- Holds up the thin plastic deck of a treatment chair's base when somebody steps on it. Two per chair, 2,400 a year.
- Heights are from the floor, distances rearward from the centre of a steel cross tube.
- The tube is 60 mm wide with its top at 62. A solid steel bar, 80 wide with its top at 92, is centred at 345. The part may be fixed to both.
- The deck's underside is at 107 mm high at 60, 121 at 220, 127 at 300, 125 at 360 and 115 at 410.
- Electric leads cross below. Keep everything under 75 mm high free from 30 to 300.
- Load: 1,500 N from one foot, anywhere between tube and bar.
- Dry, indoors, under the cover.

The deck is curved and the two supports differ by 30 mm in height, so a plate on edge suits better than a tube: a laser cuts the deck's curve into it at no extra cost. I use 5 mm S235, welded to the tube and the bar.

The top edge follows the deck about 2 mm below it, so the cover drops on freely and touches only under a foot. A 45 mm long foot stands on the tube. From there the underside arches at 80 mm and rises to the bar, which leaves the leads their way through.

The free span is 280 mm. With 1,500 N in the middle the moment is 105 Nm. The plate is 28 mm deep there, so the stress is 105,000 / 660 = 160 MPa. Under a foot a little further forward, where the plate is shallower, it reaches about 167 MPa, still below the 235 MPa yield. The rear end runs 25 mm past the bar to carry the deck where it falls away.

The part in CadQuery (millimetres):

```python
"""Deck rib. It bridges the electrics from the rear bar to the base tube, and takes a foot on the cover.

x runs forward, with the centre of the base tube at x = -180; y is the height from the floor.
"""

import cadquery as cq

THIN = 5
BASE_RAIL = (60, 30, 2, 4)
BASE_Z = 32
REAR_BAR = (80, 60)
REAR_BAR_X = -525
RIB_ARCH = 80
RIB_FOOT = 45
RIB_TOP = [(-160, 99), (-240, 105), (-400, 119), (-480, 125), (-540, 123), (-590, 113)]

RAIL_TOP = BASE_Z + BASE_RAIL[1]
BAR_TOP = BASE_Z + REAR_BAR[1]

front, rear, bar = RIB_TOP[0][0], RIB_TOP[-1][0], REAR_BAR_X + REAR_BAR[0] / 2
under = [(rear, BAR_TOP), (bar, BAR_TOP), (front - RIB_FOOT, RIB_ARCH), (front - RIB_FOOT, RAIL_TOP), (front, RAIL_TOP)]

outline = (
    cq.Sketch()
    .polygon(under + RIB_TOP + under[:1])
    .vertices(cq.selectors.NearestToPointSelector((front - RIB_FOOT, RIB_ARCH, 0)))
    .fillet(5)
    .reset()
    .vertices(cq.selectors.BoxSelector((rear - 1, BAR_TOP + 1, -1), (front + 1, BAR_TOP + 50, 1)))
    .fillet(8)
    .reset()
)

result = cq.Workplane("XY").placeSketch(outline).extrude(THIN / 2, both=True)
```
